The connector panel on the back of a robot's base needs a seal against oil mist and dust, to IP54, at up to 40 °C. Take the centre of the panel's window as datum. The window in the painted aluminium casting is 140 × 61 mm with 5 mm corners. Round it runs a recess of 147 × 68 mm with 8.5 mm corners, 1 mm deep. The panel is flat steel sheet, 2.5 mm thick. It bears directly on the casting outside the recess and is held by four M5 screws at ±70 mm across, 38.5 mm above and 39.5 mm below the datum. The panel comes off now and then for service, and the seal should stay on the casting when it does. We need 200 a year.

The panel closes metal to metal, so the recess alone sets the squeeze: 1.5 mm foam in a 1 mm gap is pressed by a third. Closed-cell neoprene doesn't soak up oil mist, and being soft it puts little load on a thin panel that is held only near its corners.

The ring is die cut from sheet. Its opening matches the window at 140 × 61 mm, and its outside is 146.6 × 67.6 mm, which leaves 0.2 mm to the recess all round so that it drops in without buckling. The band is 3.3 mm wide. The screws lie outside the recess, so it needs no holes. An adhesive back holds it on the casting when the panel is taken off.

The part in build123d (millimetres):

```python
"""Panel gasket. Seen from behind the robot, x runs across and y up; the window's centre, the datum, lies at (0, 53.5)."""

import math
from build123d import *

FOAM = 1.5
REBATE = 3.5
PX = (1, 0, 0)
PY = (0, 1, 0)
PANEL_WINDOW = (-70, 70, 23, 84)


def tangents(circles, inset=0.0):
    """For each circle of an outline: where the line comes in, the middle of its arc, and where the line leaves."""
    rings = [(u, v, r - inset) for u, v, r in circles]
    ways = [math.atan2(b[1] - a[1], b[0] - a[0]) - math.acos((a[2] - b[2]) / math.dist(a[:2], b[:2])) for a, b in zip(rings, rings[1:] + rings[:1])]
    arcs = []
    for (u, v, r), enter, leave in zip(rings, ways[-1:] + ways, ways):
        turn = (leave - enter) % math.tau if r > 0 else -((enter - leave) % math.tau)
        arcs.append([(u + r * math.cos(enter + f * turn), v + r * math.sin(enter + f * turn)) for f in (0, 0.5, 1)])
    return arcs


def outline(circles, inset=0.0, plane=Plane.XY):
    arcs = [[plane.from_local_coords(p) for p in arc] for arc in tangents(circles, inset)]
    return Face(Wire([e for a, b in zip(arcs, arcs[1:] + arcs[:1]) for e in (Edge.make_three_point_arc(*a), Edge.make_line(a[2], b[0]))]))


def oblong(u0, u1, v0, v1, r):
    return [(u1 - r, v0 + r, r), (u1 - r, v1 - r, r), (u0 + r, v1 - r, r), (u0 + r, v0 + r, r)]


def frame(origin, axis, x_dir=None):
    return Plane(origin, x_dir or (PY if abs(axis[0]) > 0.9 else PX), axis).location


def half_section(profile):
    """The sketch of a profile of (diameter, z)."""
    return Face(Wire.make_polygon([(d / 2, 0, z) for d, z in profile]))


def turned(profile, at=Location()):
    return Solid.revolve(half_section(profile), 360, Axis.Z).moved(at)


TIP = math.tan(math.radians(20))  # point of a 140 degree drill


def cutters(*tables):
    """The solids that these holes take away."""
    solids = []
    for holes in (h for table in tables for h in (table.values() if isinstance(table, dict) else [table])):
        first = holes.steps[0][0]
        mouth = first + 2 * holes.cone if holes.kind == "bored" else holes.cone
        profile, top = ([(0, 0.1), (mouth + 0.2, 0.1)], (mouth - first) / 2) if mouth else ([(0, 0.1)], -0.1)
        for d, deep in holes.steps:
            profile, top = profile + [(d, -top), (d, -deep)], deep
        profile.append((0, -deep - (d / 2 * TIP if holes.kind in ("tapped", "reamed") else 0)))
        solids += [turned(profile, frame(p, holes.out)) for p in holes.points]
    return solids


def drill(part, *tables):
    """Cuts holes set by set, as the steps of some lie in others."""
    for holes in (h for table in tables for h in table.values()):
        part = part.cut(*cutters(holes))
    return part


def flat(edge, thick, holes, windows=(), inset=0.0):
    with BuildPart() as piece:
        with BuildSketch():
            add(outline(edge, inset))
            for window in windows:
                add(outline(window), mode=Mode.SUBTRACT)
        extrude(amount=thick)
    return drill(piece.part, holes)


window = PANEL_WINDOW

result = flat(oblong(*window, 5), FOAM, {}, [oblong(*window, 5)], 0.2 - REBATE)
```
